Close the upper end of a small hardener vessel, a stainless tube of 101.6 mm outside and 97.6 mm inside diameter, under at most 3 bar of air. Three fittings screw in from above:

- a filler cap, M24 x 1.5, whose thread ends 12.5 mm below the top face; its O-ring needs a flat 30 mm across, its head is 34 mm wide and 20 mm high and takes a spanner;
- a G1/8 shut-off valve carrying, from 36 mm up, a regulator 32 mm square, with a gauge that reaches 32 mm from the valve's axis and, square to it, a knob 24 mm across that reaches 42 mm toward the cap's side, its underside 40 mm above the top face;
- a G1/8 relief valve with a 17 mm hexagon.

Amine hardener splashes the underside. Yearly quantity: 150.

Three fittings have to share a 101.6 mm disc and still be turned and gripped, so their places come first. The cap sits near one edge, at x -10, y -26 mm. The regulator's valve is at -24, 16 and the relief valve at 22, 12. Cap and valve are then 44 mm apart, and the gauge, turned toward the relief valve, clears its hexagon by about 4 mm. The cap's head stays inside the disc's edge. The regulator's knob hangs over part of the cap: unscrewed and lifted by 12.5 mm, the cap's top stands at 32.5 mm and passes 7.5 mm under the knob. Filling from straight above takes a spout of at most 12 mm, held to the side away from the knob.

Thickness follows from the cap's thread: 12.7 mm takes all 12.5 mm of it, so no welded boss is needed. Pressure alone would need far less, since 3 bar bends a disc this thick to about 6 MPa.

I cut the disc by laser from 304, which stands amines, then drill and tap it in a jig and weld it to the tube's end. The top is left flat for the O-ring.

The part in FreeCAD (millimetres):

```python
"""Tank B top."""

import FreeCAD as App
import Part
from FreeCAD import Vector

P1_2 = 12.7
TANK_B_D = 101.6
TANK_B_END = P1_2
FILLER_AT = (-10, -26)
REGULATOR_AT = (-24, 16)
RELIEF_AT = (22, 12)
FILLER_THREAD = 24
G1_8 = (9.728, 0.907)


def rod(d, z0, z1, at=(0, 0)):
    return Part.makeCylinder(d / 2, z1 - z0, Vector(*at, z0))


part = rod(TANK_B_D, -TANK_B_END, 0)
part = part.cut(rod(FILLER_THREAD, -TANK_B_END, 0, FILLER_AT))
for at in (REGULATOR_AT, RELIEF_AT):
    part = part.cut(rod(G1_8[0], -TANK_B_END, 0, at))

result = part
Part.show(result)
```
